- Job: carry the valves and electrical controls, about 6 kg, upright inside a machine's cabinet. 10 a year.
- Datum: x from the cabinet's middle, z from the floor.
- Frame: M4 threads at (280, 252), (280, 462), (0, 132) and (200, 132).
- Room: x -260 to 300, z 122 to 770. A side rail fills the corner beyond x 260, up to z 152.
- A fan behind blows forward at (101, 323), through a 115 circle.
- M4 fixing points for what it carries:
  - two device rails: x -5 and 235, at z 540 and 425
  - two feeder controllers: x 0 and 210, at z 274 and 366
  - valve manifold: x 34 and 236, at z 183 and 227
  - dump valve: x -27 and 1, at z 219
  - earth: (-15, 480)
  - drip roof: x -2 and 218, at z 593
- Indoors, dry. The earth point must conduct.
- Devices are changed from the front only.

The devices are changed from the front, so nuts behind the board are out and the sheet itself has to hold the threads. In 4 mm steel an M4 screw gets 5.7 turns; in 2 mm it would get fewer than three. That sets the thickness, and 6 kg is then no load at all.

I laser cut the outline, 329 wide and 476 high, from S235, then drill and tap it. Zinc plating stops rust and still conducts at the earth screw, which paint would not.

The right edge runs to x 288 to lap the leg and take its two screws. The lower right corner is cut away from x 259 and up to z 153, which clears the side rail by 1 mm. The fan's 115 hole goes straight through, so air reaches the front of the devices. The four frame holes are 4.5, for M4 with some play.

CAD program (CadQuery, mm):

```python
"""Mounting board, drawn lying on its back: y is the brief's z, and z points out of the front face.
The solid's origin is the middle of the back face, at x 123.5 and z 362 in the brief."""

import cadquery as cq


def both(half, middle=0):
    return middle - half, middle + half


def grid(xs, ys):
    return [(x, y) for x in xs for y in ys]


CLEARANCE = {3: 3.4, 4: 4.5, 5: 5.5, 6: 6.6, 8: 9, 10: 11}
TUBE = 40
TABLE_Z, TABLE_T = 830, 18
MAIN_W, MAIN_H = 600, 700
MAIN_Z = TABLE_Z - TABLE_T - MAIN_H
LEG_X = (MAIN_W - TUBE) / 2
OPEN_W = MAIN_W - 2 * TUBE
LEG_HOLES = (140, MAIN_H / 2, MAIN_H - 140)
FAN_AT = (101, -139)
BOARD_T = 4
BOARD_X, BOARD_Y = (-41, LEG_X + 8), (MAIN_Z + 12, 600)
SCREW_D = 4
BOARD_SCREWS = [*grid((LEG_X,), [MAIN_Z + z for z in LEG_HOLES[:2]]), *grid((0, 200), (MAIN_Z + TUBE / 2,))]
BOARD_VENT, BOARD_VENT_D = (FAN_AT[0], MAIN_Z + MAIN_H / 2 + FAN_AT[1]), 115  # the fan blows through it
ROOF_X = 108
ROOF_SCREWS = grid(both(110, ROOF_X), (BOARD_Y[1] - 7,))
DIN_X = 115
DIN_ROWS = (540, 425)
DIN_SCREWS = grid(both(120, DIN_X), DIN_ROWS)
CONTROLLER_SCREWS = grid((0, 210), both(46, 320))
MANIFOLD_X, MANIFOLD_Y = 135, 205
MANIFOLD_SCREWS = grid(both(101, MANIFOLD_X), both(22, MANIFOLD_Y))
DUMP_VALVE_X, DUMP_VALVE_Y = -13, both(20, MANIFOLD_Y)
DUMP_VALVE_SCREWS = grid(both(14, DUMP_VALVE_X), (DUMP_VALVE_Y[1] - 6,))
BOARD_EARTH = (-15, 480)

TAPPED = [*DIN_SCREWS, *CONTROLLER_SCREWS, *MANIFOLD_SCREWS, *DUMP_VALVE_SCREWS, BOARD_EARTH, *ROOF_SCREWS]

# clears the side rail
RAIL_X, RAIL_Y = OPEN_W / 2 - 1, MAIN_Z + TUBE + 1
OUTLINE = [
    (BOARD_X[0], BOARD_Y[0]),
    (RAIL_X, BOARD_Y[0]),
    (RAIL_X, RAIL_Y),
    (BOARD_X[1], RAIL_Y),
    (BOARD_X[1], BOARD_Y[1]),
    (BOARD_X[0], BOARD_Y[1]),
]

result = (
    cq.Workplane("XY", origin=(-sum(BOARD_X) / 2, -sum(BOARD_Y) / 2, 0))
    .polyline(OUTLINE)
    .close()
    .extrude(BOARD_T)
    .pushPoints(BOARD_SCREWS)
    .circle(CLEARANCE[SCREW_D] / 2)
    .cutBlind(BOARD_T)
    .pushPoints([BOARD_VENT])
    .circle(BOARD_VENT_D / 2)
    .cutBlind(BOARD_T)
    .pushPoints(TAPPED)
    .circle(SCREW_D / 2)
    .cutBlind(BOARD_T)
)
```
